Two upright rails on an exoskeleton's back need tying together, and the vest's slider needs something to lock to at four heights, 15 mm apart. From the midpoint between the hips (x left, z up), M3 screws come through the rails from the front at x ±39, z 274 and 442; the slider leaves a space 93.4 mm wide and 3.4 deep behind the rails. At its lowest setting its 4 mm lock pin is at x 0, z 372, and a 4.2 mm stop screw at x −18, z 372 must be held to 45 mm of upward travel. A cable clip needs an M3 thread at (−28, 312), the pin may carry 294 N downward, and 200 are made a year.

All its jobs lie in one plane, so a flat laser-cut plate does them. In 3 mm 6061, 92 mm wide, it clears the slider by 0.7 mm at each edge and 0.4 behind. The pin bears with 294 / (4 × 3) = 25 MPa, and each M3 thread gets six turns.

The plate runs from z 246 to 455, past both pairs of rail screws, and so keeps the rails parallel where the slider runs. The four lock holes are 4.8 mm, which lets a 4 mm pin drop in without exact aim; they and the threads are made in a jig after the laser. A slot of 5.6 × 50.4 mm lets the stop screw rise 45.1 mm from the lowest setting, so the slider cannot leave the rails when the pin is pulled. Its lower end is at z 368.8, 1.1 mm below the screw at that setting. The pin has (4.8 − 4) / 2 = 0.4 mm to drop in its hole, so it lands first and takes the 294 N; with only 0.1 mm below the screw, as there is above it at the top setting, the screw would take them. In return, a slider let down on to its stop screw must be lifted 0.7 mm before the pin drops in.

Deep cut-outs at both sides and two windows take out mass between the screws. A trapezoid and rows of hexagons are cut at the lower end. Tumbling and anodising follow.

CAD program (CadQuery, mm):

```python
"""Rail bridge."""

import math
import cadquery as cq

SIDES = 1, -1
HEIGHT_TRAVEL, HEIGHT_STEP = 45, 15
INDEX_D = 4.8
RAIL_Y = 119
RAIL_T = 10
BRIDGE_T, BRIDGE_W, BRIDGE_SPAN = 3, 92, (246, 455)
BRIDGE_SCREWS = [(39, 274), (39, 442)]
LATCH_Z, HEIGHT_STOP_X = 372, -18
BRIDGE_CLIP_HOLE = (-28, 312)


def both(points):
    return [(side * x, z) for side in SIDES for x, z in points]


HEIGHT_HOLES = [(0, LATCH_Z + step) for step in range(0, HEIGHT_TRAVEL + 1, HEIGHT_STEP)]
BRIDGE_THREADS = both(BRIDGE_SCREWS) + [BRIDGE_CLIP_HOLE]

(low, high), front = BRIDGE_SPAN, RAIL_Y + RAIL_T
plane = cq.Workplane("XZ", origin=(0, front + BRIDGE_T, 0))


def oblong(x, z, w, h, r):
    """A plate of the bridge's thickness with rounded corners, centred on (x, z)."""
    return plane.center(x, z).rect(w, h).extrude(BRIDGE_T).edges("|Y").fillet(r)


def hexagons(flats, places):
    return plane.pushPoints(places).polygon(6, 2 * flats / math.sqrt(3)).extrude(BRIDGE_T)


def holes(places, d):
    return plane.pushPoints(places).circle(d / 2).extrude(BRIDGE_T)


trapezoid = (
    plane.polyline([(-26, low + 12.5), (26, low + 12.5), (23, low + 25), (-23, low + 25)])
    .close()
    .extrude(BRIDGE_T)
    .edges("|Y").edges("<Z").fillet(1.5)
    .edges("|Y").edges(">Z").fillet(3)
)

bridge = (
    oblong(0, (low + high) / 2, BRIDGE_W, high - low, 4)
    .cut(trapezoid)
    .cut(hexagons(7, [(x, low + 6.2) for x in range(-22, 23, 11)]))
    .cut(hexagons(6, [(x + 5.5, low - 1.5) for x in range(-22, 22, 11)]))
    .cut(holes([(0, low + 32)], 5))
    .cut(oblong(0, 338, 38, 40, 6))
    .cut(oblong(14, 402, 12, 70, 5))
)
for side in SIDES:
    bridge = bridge.cut(oblong(side * BRIDGE_W / 2, 378, 36, 108, 8))
bridge = (
    bridge
    .cut(oblong(HEIGHT_STOP_X, LATCH_Z + HEIGHT_TRAVEL / 2 - 0.5, 5.6, HEIGHT_TRAVEL + 5.4, 2))  # 1.1 below the stop screw, so that the pin lands first
    .cut(holes(HEIGHT_HOLES, INDEX_D))
    .cut(holes(BRIDGE_THREADS, 3))
)

result = bridge
```
